Purpose: hold two rubber dampers that catch a robot arm at the ends of its swing.

Measure x and y from the arm's shoulder axis, x toward the robot's middle, y up, and depth from the flat face of the cast aluminium drive bracket toward the arm.

- Bracket face: reaches x = 116 and y = -105, with a 16 mm chamfer at that corner. Keep fixings more than 90 mm from the axis. The casting behind is 27 mm thick.
- Damper A: foot at x = 82, axis at y = -95, pointing to -x.
- Damper B: foot at y = -50, axis at x = 106, pointing to +y.
- Both axes are 32 mm deep. Each damper has a 38 mm foot and a central M8 screw that enters 16 mm.
- Each delivers 16 kN along its axis, never both at once.

We build 240 a year for a dry hall.

Two blows at right angles, 32 mm off the bracket, call for a solid block. I mill it from 6061-T6, 52 × 66 mm and 52 mm deep, so each 38 mm damper foot lands fully on a flat face. Each face has an M8 thread 18 mm deep.

Two M12 screws pass right through into the bracket. A blow tips the block with 16 kN × 32 mm = 512 N m, and the bracket's edge is only 24 mm beyond the screws, so each screw takes up to about 11 kN.

An 8 mm dowel lies in line with each damper and takes the push. With 12 mm of dowel in the block, the bearing pressure is 16,000 / (8 × 12) = 167 MPa at most, below the alloy's yield, before friction helps. Both dowel holes are 8.1 mm and round, because a slot would let one blow shift the block. The lower corner toward the robot's middle is cut off by 26 mm.

The part in build123d (millimetres):

```python
"""Stop block. x and y start at the shoulder axis; z starts at the arm's middle plane and runs toward the bracket, whose face is at z = 30, so depth is 30 - z."""

import math
from build123d import *

REAM_RUN = 2  # drilled beyond the reamer
PITCH = {3: 0.5, 4: 0.7, 5: 0.8, 6: 1, 8: 1.25, 10: 1.5, 12: 1.75, 16: 2}
TAP_DRILL = {3: 2.5, 4: 3.3, 5: 4.2, 6: 5, 8: 6.8, 10: 8.5, 12: 10.2, 16: 14}
CLEAR = {3: 3.4, 4: 4.5, 5: 5.5, 6: 6.6, 8: 9, 12: 13.5, 16: 17.5}
BRACKET_FACE = 30
DOWEL_L = 24
STOP_X, STOP_Y, STOP_T, STOP_CORNER = (82, 134), (-116, -50), 52, 26
STOP_DOWN_Y, STOP_UP_X = -95, 106
STOP_HOLES, STOP_DOWELS = [(92, -80), (92, -60)], [(92, STOP_DOWN_Y), (STOP_UP_X, -70)]  # a dowel lies in line with each damper
STOP_DOWEL_HOLE = 8.1  # both dowels take the damper's blow, so both holes are round, with room for their spacing
DAMPER, DAMPER_TAP = (50, 45, 8), 18  # across, long, screw
DAMPER_BULGE = 64  # across at full stroke, for which the bracket's face leaves room
DAMPER_Z = BRACKET_FACE - DAMPER_BULGE / 2


def chamfered(corners):
    """Corners (diameter, z) of a round piece's outline; a third number chamfers that corner."""
    out = []
    for k, (d, z, *size) in enumerate(corners):
        for other in (corners[k - 1], corners[(k + 1) % len(corners)]) if size else ():
            share = size[0] / math.hypot((other[0] - d) / 2, other[1] - z)
            out.append((d + (other[0] - d) * share, z + (other[1] - z) * share))
        out += [] if size else [(d, z)]
    return out


def half_section(corners):
    with BuildSketch(Plane.XZ) as section:
        with BuildLine():
            Polyline([(d / 2, z) for d, z in chamfered(corners)], close=True)
        make_face()
    return section.sketch


def outline(corners):
    with BuildSketch() as shape:
        with BuildLine():
            Polyline(corners, close=True)
        make_face()
    return shape.sketch


def stepped_hole(*steps, point=False):
    """What a hole takes away, down from z = 0: (diameter, depth) for each step, and the drill's point."""
    corners, top = [(0, 0)], 0
    for d, depth in steps:
        corners += [(d, -top), (d, -depth)]
        top = depth
    with BuildPart() as hole:
        revolve(half_section(corners + [(0, -top - point * drill_point(steps[-1][0]))]), Axis.Z)
    return hole.part


def drill_point(d):
    return d / 2 / math.tan(math.radians(70))


def tap_drill_depth(d, depth):
    return depth + 3 * PITCH[d]


def tapped_hole(d, depth):
    return stepped_hole((d, depth), (TAP_DRILL[d], tap_drill_depth(d, depth)), point=True)


def reamed_hole(d, depth, press=0):
    return stepped_hole((d - press, depth), (d - 0.2, depth + REAM_RUN), point=True)


def facing(origin, way):
    return Plane(origin, z_dir=way).location


def span(x, y):
    """The rectangle between two x and two y."""
    return outline([(x[0], y[0]), (x[1], y[0]), (x[1], y[1]), (x[0], y[1])])


DAMPER_SEATS = [facing((STOP_X[0], STOP_DOWN_Y, DAMPER_Z), (-1, 0, 0)), facing((STOP_UP_X, STOP_Y[1], DAMPER_Z), (0, 1, 0))]


def stop_outline():
    with BuildSketch() as shape:
        add(span(STOP_X, STOP_Y))
        chamfer(shape.vertices().sort_by_distance((0, 0, 0))[-1], STOP_CORNER)
    return shape.sketch


with BuildPart() as block:
    extrude(Pos(0, 0, BRACKET_FACE - STOP_T) * stop_outline(), STOP_T)
    with Locations(STOP_HOLES):
        Hole(CLEAR[12] / 2)
    with Locations([(x, y, BRACKET_FACE) for x, y in STOP_DOWELS]):
        add(reamed_hole(STOP_DOWEL_HOLE, DOWEL_L / 2 + 1), mode=Mode.SUBTRACT)
    with Locations(DAMPER_SEATS):
        add(tapped_hole(DAMPER[2], DAMPER_TAP), mode=Mode.SUBTRACT)

result = block.part
```
